- 12,000 a year, for the spring drive under the moving stem of a contactor pole.
- The part carries the clamping force of a central M8 bolt past a sliding plastic drive piece, which it also guides and stops.
- Datum: upper face of the steel disc on which the part stands.
- At 23.3 mm a conical washer bears on it, on a ring from 8.2 to 10.2 mm across. This height also sets the preload of the contact spring: 136 N, at 12.6 N/mm.
- Drive piece: 14 mm high, resting on the disc. Its hexagonal bore is 11.2 mm across flats at the narrowest; its hub is 16.3 mm across at the top. It must keep its heading, rise 2 mm and then stop.
- The spring round it all is 26.4 mm inside.
- Loads: 5 kN from the bolt; at the stop, a fork's 190 N less the spring's 161 N.
- Indoor air.

Bolt force and sliding motion have to be kept apart: if the plastic were clamped it could not slide. So a steel sleeve takes the 5 kN, and the drive piece runs on its outside.

The lower part is a hexagon 11 mm across flats. With 0.2 mm of play it lets the drive piece turn by about 1.9 degrees either way. Round the 8.4 mm bolt hole 50 mm² remains, so 5 kN gives 100 MPa, and some 190 MPa under the washer.

The hexagon is 16 mm long: 14 mm of drive piece and 2 mm of travel. There a 16 mm round head forms the stop. It covers almost the whole hub, so 190 − 161 = 29 N presses on some 90 mm².

One shoulder and no undercut suit cold heading in C10C, with the hole pierced. An error of 0.2 mm in length shifts the spring's preload by only 2.5 N, so the ends need no machining. Zinc plating protects it from rust.

The part in CadQuery (millimetres):

```python
"""Spacer. Takes the bolt's force to the connector. Its hexagon keeps the drive piece's heading; its shoulder stops it."""

import math

import cadquery as cq

OVERTRAVEL = 2  # lift of the drive piece to its stop; the contactor uses 1.5
SLEEVE_H = 5.3
DISC_T = 1.5
SPRING_L = 15.7  # between its seats
DRIVE_WALL = 2
DRIVE_RIM_H = 4.5
FORK_GAP = 7.5
DRIVE_H = FORK_GAP + DRIVE_WALL + DRIVE_RIM_H
SPACER_AF = 11
SPACER_HEAD_D = 16
BOLT_HOLE_D = 8.4
LOCK_WASHER_H = 1.9
Z_STEM = 58.4
Z_SEAT = Z_STEM - 2 * SLEEVE_H
Z_SPRING = Z_SEAT - DISC_T - SPRING_L
Z_DISC = Z_SPRING - DRIVE_WALL - FORK_GAP
Z_WASHER = Z_SEAT - DISC_T - LOCK_WASHER_H
SPACER_L = Z_WASHER - Z_DISC
SPACER_SHANK_L = DRIVE_H + OVERTRAVEL

spacer = (
    cq.Workplane("XY")
    .polygon(6, SPACER_AF / math.cos(math.pi / 6))
    .extrude(SPACER_SHANK_L)
    .faces(">Z")
    .workplane()
    .circle(SPACER_HEAD_D / 2)
    .extrude(SPACER_L - SPACER_SHANK_L)
    .faces(">Z")
    .workplane()
    .hole(BOLT_HOLE_D)
)

result = spacer
```
